- What it does: holds the large mirror that turns a mask aligner's level light beam down onto the wafer.
- Datum: the point where the beam turns. The mirror faces backward and down at 45°, with its face within 0.2 mm of this point.
- Mirror: glass, 210 mm wide, 250 mm long, 6 mm thick, 0.79 kg. It reaches 118 mm down the slope and 132 mm up it. Its edges must not touch metal.
- Cushion: a 1 mm silicone frame with 15 mm borders, sticky on both faces, behind the glass.
- Four spring clips of 0.3 mm sheet press on the glass at its upper and lower edges. They need it 0.2 mm proud.
- Cheeks: two upright 8 mm plates, 234 mm apart, reachable from outside. Counterbores 3 mm deep take the heads of the plate's screws and leave 5 mm to clamp.
- Room from the datum: 148 mm up, 118 mm down, 126 mm forward, 137 mm back. The hood's cover slopes across the upper front corner, at least 42 mm behind the plane of the mirror's face.
- Ultraviolet light, clean room; 50 a year.

The glass hangs face down, so it needs a flat seat behind it and something to hold it if the adhesive lets go.

I mill the plate from 6061, 234 x 315 x 16 mm, so that it fills the space between the cheeks, and anodise it. A recess 6.8 mm deep takes the 7 mm of glass and cushion. The glass then stands 0.2 mm proud and the clips bend by that much.

The recess leaves 1.2 mm around the glass, and the sticky cushion keeps it from sliding across that gap. Holes of 7 mm clear the recess's corners for the glass.

A window of 180 x 220 mm behind the mirror saves 180 x 220 x 9.2 mm x 2.7 g/cm³ = 1.0 kg. It leaves a 16 mm ledge for the cushion's 15 mm border.

Three M3 screws in each side edge hold the plate at its angle. They sit above and below the recess, where the plate has its full thickness.

The part in FreeCAD (millimetres):

```python
"""Mirror plate, drawn lying flat.

The origin is the point where the beam turns. Z points out of the mirror's face, which is backward and down in the machine, and Y points up the slope.
"""

import math

import FreeCAD as App
import Part
from FreeCAD import Vector

UP = Vector(0, 0, 1)
SIDES = (-1, 1)
PITCH = {3: 0.5, 4: 0.7, 5: 0.8, 6: 1, 8: 1.25, 12: 1.75}
SCREW_LENGTHS = (6, 8, 10, 12, 16, 20, 25, 30, 35, 40, 45, 50, 55, 60, 65, 70)


class Span:
    """The room that a piece takes: (from, to) along each axis, or one number for that much to both sides."""

    def __init__(self, x, y, z):
        self.x, self.y, self.z = (tuple(sorted(a)) if isinstance(a, tuple) else (-a, a) for a in (x, y, z))
        (self.x0, self.x1), (self.y0, self.y1), (self.z0, self.z1) = self.x, self.y, self.z
        self.xm, self.ym = sum(self.x) / 2, sum(self.y) / 2
        self.dx, self.dy, self.dz = (b - a for a, b in (self.x, self.y, self.z))


class Screws:
    """A pattern of screws. The points lie on the tapped face, way points to the heads, grip is what they clamp."""

    def __init__(self, d, points, way, grip):
        self.d, self.points, self.way, self.grip = d, points, way, grip
        self.length = next(n for n in SCREW_LENGTHS if n >= grip + 1.4 * d)


def pair(half, middle=0):
    return (middle - half, middle + half)


GLASS_ROOM = 1.2
CLIP = Span(6, (-5, 12), (0, 0.3))
CLIP_PRELOAD = 0.2
TURNING_MIRROR, MIRROR_PLATE = Span(105, (-118, 132), (-6, 0)), Span(117, (-135, 180), (-16, 0))
MIRROR_CUSHION = Span(TURNING_MIRROR.x, TURNING_MIRROR.y, (TURNING_MIRROR.z0 - 1, TURNING_MIRROR.z0))
MIRROR_WINDOW = Span(90, pair(110, TURNING_MIRROR.ym), MIRROR_PLATE.z)
MIRROR_CLIPS = [Vector(x, y, 0) for x in pair(70) for y in (TURNING_MIRROR.y0 - 8, TURNING_MIRROR.y1 + 8)]
CLIP_SCREWS = Screws(3, MIRROR_CLIPS, UP, CLIP.dz)
MIRROR_PLATE_SCREWS = [
    Screws(3, [Vector(side * MIRROR_PLATE.x1, y, -10) for y in (-125, 157, 173)], Vector(side, 0, 0), 5)
    for side in SIDES
]


def block(span, radius=0):
    """A box, with its edges along Z rounded."""
    box = Part.makeBox(span.dx, span.dy, span.dz, Vector(span.x0, span.y0, span.z0))
    if radius:
        upright = [e for e in box.Edges if e.BoundBox.ZLength > span.dz / 2]
        box = box.makeFillet(radius, upright)
    return box


def tap(shape, screws):
    """Tapped holes for these screws: the thread runs two pitches past the tip and the drill two further."""
    pitch = PITCH[screws.d]
    depth = screws.length - screws.grip + 2 * pitch
    for point in screws.points:
        shape = shape.cut(Part.makeCylinder(screws.d / 2, depth, point, -screws.way))
        shape = shape.cut(Part.makeCylinder((screws.d - pitch) / 2, depth + 2 * pitch, point, -screws.way))
    return shape


def mirror_seat(mirror, room):
    x, y = pair(mirror.dx / 2 + room, mirror.xm), pair(mirror.dy / 2 + room, mirror.ym)
    room_span = Span(x, y, (mirror.z0 + CLIP_PRELOAD, 0))
    corners = []
    for u in x:
        for v in y:
            point = Vector(u, v, room_span.z0)
            corner = Part.makeCylinder(7 / 2, room_span.dz, point)
            # The cylinder's seam lies inside the seat
            corner.rotate(point, UP, math.degrees(math.atan2(mirror.ym - v, mirror.xm - u)))
            corners.append(corner)
    return block(room_span).multiFuse(corners).removeSplitter()


part = block(MIRROR_PLATE)
part = part.cut(mirror_seat(MIRROR_CUSHION, GLASS_ROOM))
part = part.cut(block(MIRROR_WINDOW, 20))
for screws in (CLIP_SCREWS, *MIRROR_PLATE_SCREWS):
    part = tap(part, screws)

result = part
Part.show(result)
```
